Design the lifting arm of a car jack. Datum: the pivot axis, x toward the tip, y toward the arm's open side.

- Pivot: a 14 mm pin, between leg walls 42 mm apart. When shut, the leg's flat back lies 16 mm behind the axis, falling away 8° toward the tip.
- Screw support at (127, 5): 14.9 mm half-round lugs that rock in the arm's sides. It must enter sideways; its section is 9 × 30 mm. It carries a 32 mm bearing between the sides.
- A punch must reach the screw's end through the back near x = 130.
- Saddle: a square V, outside bend radius 8 mm, centred at (222.5, 19), opening 12° toward the tip.

Worst load: 4.2 kN on the saddle toward the back, leaning 19° toward the pivot. The screw pulls 14.8 kN, 25° off the arm's line, toward pivot and open side. Damp boot; 200,000 a year.

Two side walls must carry pin, support and saddle, so I press a channel from 4 mm S355MC, a grade that takes the tight 3.2 mm inside bends, and pierce it in line. It is 41 mm wide: 0.5 mm clear of each leg wall, with 33 mm inside for the bearing.

Bending peaks at the support: 4.2 kN × 86 mm = 360 N m. The walls are therefore deepest there, about 43 mm, which gives roughly 175 MPa. The keyhole's edges see more and need a test.

Each keyhole has a 15.4 mm round seat and a 9.5 mm slot for the support to enter edgewise. The slot runs at −25°, directly opposite the pull, so the lug bears on unbroken metal.

Near the pivot the back would strike the leg when shut. It ends in a round fork at x = 46, and the walls' lower edges slope up with it. The punch hole is 26 mm, just inside the 26.6 mm flat between the bends. V notches locate the saddle for welding.

The model, in OpenSCAD:

```openscad
// Arm.

$fn = 96;

ARM_PIN = [14, 12, 18, 15];  // diameters of the pin's body, tail, head and riveted head; the arm turns on the body
PIN_PLAY = 0.3;
ARM_T = 4;
ARM_R = 3.2;
ARM_HALF = 20.5;
ARM_BACK = -21;
ARM_HEEL = [[50, ARM_BACK - 2], [-13, -10.5, 12], [-13, 11, 12], [30, 17, 30]];
ARM_FORK = [10, 0, 72, 30, 12];  // x, z, length, width, radius: the back ends in a round fork, clear of the leg's
ARM_EDGE = [[70, 5.5, 60], [95, 5.5, 30], [122, 22.5, 6], [237, 14.5, 4], [235, 3, 8], [201, -16], [201, ARM_BACK - 2]];
SEAT = [127, 5];
KEYHOLE_D = 15.4;
KEYHOLE_L = 27;
KEYHOLE_W = 9.5;
KEYHOLE_ANGLE = -25;
ARM_HOLE_X = 130;  // kept within the flat of the back, which doesn't swell round it
ARM_HOLE_D = 26;
SADDLE_AT = [222.5, 19];
SADDLE_TILT = -12;
SADDLE_T = 3;
SADDLE_R = 5;
ARC_STEPS = 16;  // facets in each rounded corner


// The arc that rounds corner p, between its neighbours a and b.
function corner_arc(a, p, b, radius) =
    let (
        u = (a - p) / norm(a - p),
        v = (b - p) / norm(b - p),
        half = acos(u * v) / 2,
        centre = p + (u + v) / norm(u + v) * radius / sin(half),
        from = p + u * radius / tan(half) - centre,
        start = atan2(from.y, from.x),
        sweep = -sign(cross(u, v)) * (180 - 2 * half)
    )
    [for (i = [0 : ARC_STEPS])
        let (angle = start + sweep * i / ARC_STEPS)
        centre + radius * [cos(angle), sin(angle)]];

// A polygon with its corners, [x, y] or [x, y, radius], rounded.
module outline(corners) {
    n = len(corners);
    points = [for (c = corners) [c.x, c.y]];
    polygon([
        for (i = [0 : n - 1])
            each len(corners[i]) > 2
                ? corner_arc(points[(i + n - 1) % n], points[i], points[(i + 1) % n], corners[i][2])
                : [points[i]]
    ]);
}

function window(x, y, length, width, radius = 1.5) =
    [for (c = [[-1, -1], [1, -1], [1, 1], [-1, 1]])
        [x + c.x * length / 2, y + c.y * width / 2, radius]];

// The section of the arm's outside (inset 0) or inside (inset ARM_T), before it is trimmed.
module arm_form(inset) {
    back = ARM_BACK + inset;
    top = 60 + inset;
    half = ARM_HALF - inset;
    radius = ARM_R + ARM_T - inset;
    outline([[back, -half, radius], [top, -half], [top, half], [back, half, radius]]);
}

// The saddle's square V at this radius about the centre of its bend.
function vee(radius, wing) =
    let (x = (wing + radius) / sqrt(2), y = (wing - radius) / sqrt(2))
    [[-x, y], [0, -radius * sqrt(2), radius], [x, y]];

// The support goes in edgewise through this slot, and is turned in its round end.
module keyhole_slot() {
    translate(SEAT)
        rotate(KEYHOLE_ANGLE)
            outline(window(KEYHOLE_L / 2, 0, KEYHOLE_L, KEYHOLE_W, 3));
}

// The arm seen from the side, with the openings through both cheeks.
module side() {
    difference() {
        outline(concat(ARM_HEEL, ARM_EDGE));
        translate(SADDLE_AT)
            rotate(SADDLE_TILT)
                outline(vee(SADDLE_R + SADDLE_T, 30));
        keyhole_slot();
        circle(d = ARM_PIN[0] + PIN_PLAY);
        translate(SEAT)
            circle(d = KEYHOLE_D);
    }
}

module channel() {
    translate([-30, 0, 0])
        rotate([90, 0, 90])
            linear_extrude(280)
                difference() {
                    arm_form(0);
                    arm_form(ARM_T);
                }
}

module fork() {
    outline(window(ARM_FORK[0], ARM_FORK[1], ARM_FORK[2], ARM_FORK[3], ARM_FORK[4]));
}

module arm() {
    difference() {
        intersection() {
            channel();
            linear_extrude(60, center = true)
                side();
        }
        // openings in the back
        rotate([90, 0, 0])
            linear_extrude(30) {
                fork();
                translate([ARM_HOLE_X, 0])
                    circle(d = ARM_HOLE_D);
            }
    }
}

arm();
```
